A sprung arm holds a roller against moving tape. The arm needs a fixed pivot that stands out from an upright plate; heights are measured from the plate's front face.
- The arm is 6 mm thick, from 25.5 to 31.5 mm, and has a brass bush of 7 mm bore.
- It swings 31.5° by hand to thread tape, and must stay free without sliding off.
- Spring and roller together pull with 33 N across the pivot, in a plane 43 mm from the plate.
- A sensor's flat side stands 11.5 mm from the pivot's axis, up to 22 mm high.
- Indoors, up to 40 °C and damp. Quantity: 100 a year.

The load lies beyond the arm, so the post works as a short cantilever. It is turned from 303 stainless bar, which machines well and doesn't rust against the brass.

The body is 10 mm across and ends in a shoulder at 25.5 mm for the arm to rest on. From there a 6.95 mm journal runs in the bush with 0.05 mm of play. It ends at 31.7 mm, 0.2 mm above the arm, so a washer screwed on its end clamps the journal and leaves the arm free.

Each end has an M4 thread, one for the plate and one for the washer. The weakest place is the journal's foot, which the thread hollows out: 33 N × 17.5 mm / 29 mm³ = 20 MPa, far below what the steel bears.

The model, in CadQuery:

```python
"""Feed nip post."""

import cadquery as cq

PITCH = {2.5: 0.45, 3: 0.5, 4: 0.7, 5: 0.8, 6: 1.0, 8: 1.25}
PLATE_Y = 61
ARM_T = 6
FEED_ARM_Y = 29.5
NIP_JOURNAL = 7
NIP_POST_D = 10


def turned(*profile):
    """Revolves a half section (diameter, z) about Z."""
    return (
        cq.Workplane("XZ")
        .polyline([(d / 2, z) for d, z in profile])
        .close()
        .revolve(360, (0, 0), (0, 1))
    )


def tapped(body, face, size, depth):
    """Blind threads, drilled three pitches deeper."""
    return (
        body.faces(face).workplane().hole(size, depth)
        .faces(face).workplane().hole(size - PITCH[size], depth + 3 * PITCH[size])
    )


arm_y = FEED_ARM_Y

seat, journal = PLATE_Y - arm_y - ARM_T, NIP_JOURNAL - 0.05
top = seat + ARM_T + 0.2
post = turned(
    (0, 0),
    (NIP_POST_D - 0.6, 0),
    (NIP_POST_D, 0.3),
    (NIP_POST_D, seat),
    (journal, seat),
    (journal, top - 0.3),
    (journal - 0.6, top),
    (0, top),
)
post = tapped(post, "<Z", 4, 10)
post = tapped(post, ">Z", 4, 9)

result = post
```
